We need the piece that closes each end of a floor track's main beams and takes the track's end plate. The beam is a hollow section, 150 wide, 200 high, wall 8 mm. Measure from its axis, x outboard and y up.

The end plate lies flat against your piece and reaches to x = 125 and down to y = −160. Two M20 screws hold it, at (−5, −70) and (−5, 50). Two 14 mm holes at (95, −74) and (95, 14) must line up with it, for bolting on a further bed.

When the carriage hits its buffer, 45 kN pushes the end plate outward 200 mm above the axis. Assume that nothing else holds the plate: the upper screw then pulls with about 78 kN. The welded frame goes through a stress-relieving furnace. 400 a year.

The upper screw decides the thickness. It pulls between the beam's side walls, 134 mm apart inside. At 8 mm, these are too thin to clamp the plate and only support it. A 100 mm strip then sees 78,000 × 134 / 4 = 2.6 kN m. With the 20 mm hole taken off its width, that is 490 MPa at 20 mm thick, and S355 yields at 345 MPa, so the plate can yield round the screw at the full pull. It does not give way: the beam's walls support it on all four sides, and to fold it round the screw takes about 2π × 345 × 20² / 4 = 217 kN. At 12 mm that would be 80 kN, hardly more than the pull. The 20 mm also gives M20 a full diameter of thread.

The outline is laser-cut plate, welded to the beam. It is flush with the beam's top and inner side and drops 20 mm below it, which leaves a ledge for a fillet weld. An ear runs outboard to x = 125 for the two joining holes and stops at y = 35, which leaves 14 mm of steel above the upper one. All corners have a 12 mm radius.

The top, the inner side and the outer side above the ear are flush with the beam and have no ledge for a fillet, yet they hold the plate against the upper screw. They need a butt weld, so the beam's designer is asked to bevel both ends of the beam at 45° through the full 8 mm wall along these edges. The weld is then ground flush. The flange itself keeps square edges: it is turned over for the beam's other end, so either face can meet the wall.

The screw holes are drilled and tapped after welding, so distortion cannot move them. A 20 mm hole on the axis lets the closed beam breathe in the furnace.

The model, in build123d:

```python
"""Beam flange. Closes a beam's end and takes the end plate; the origin is on the beam's axis."""

from build123d import *

BEAM_W, BEAM_H = 150, 200
BEAM_X, BEAM_Z = 325, 90  # centre line, underside
BEAM_MID = BEAM_Z + BEAM_H / 2
FLANGE_T, FLANGE_EAR_TOP, FLANGE_DROP = 20, 225, 20
FLANGE_VENT_D = 20
END_W = 900
END_BOLTS = [(320, 120), (320, 240)]
END_HOLES, END_HOLE_D = [(420, 116), (420, 204)], 14  # for joining on a further bed


def holes(points, d, plane=Plane.XY, depth=None):
    with Locations(plane), Locations(*points):
        Hole(d / 2, depth)


def outline(points):
    with BuildSketch() as section:
        with BuildLine():
            Polyline(*points, close=True)
        make_face()
    return section.sketch


FLANGE_BOLTS = [(x - BEAM_X, z - BEAM_MID) for x, z in END_BOLTS]
FLANGE_HOLES = [(x - BEAM_X, z - BEAM_MID) for x, z in END_HOLES]

w, h, ear, top = BEAM_W / 2, BEAM_H / 2, END_W / 2 - BEAM_X, FLANGE_EAR_TOP - BEAM_MID
with BuildPart() as flange:
    with BuildSketch() as plate:
        add(outline([(-w, -h - FLANGE_DROP), (ear, -h - FLANGE_DROP), (ear, top), (w, top), (w, h), (-w, h)]))
        fillet(plate.vertices(), 12)
    extrude(amount=FLANGE_T)  # square edges, as either face can meet the beam; the bevel for the butt weld is still to be cut on the beam's end
    holes(FLANGE_BOLTS, 20)
    holes(FLANGE_HOLES, END_HOLE_D)
    holes([(0, 0)], FLANGE_VENT_D)

result = flange.part
```
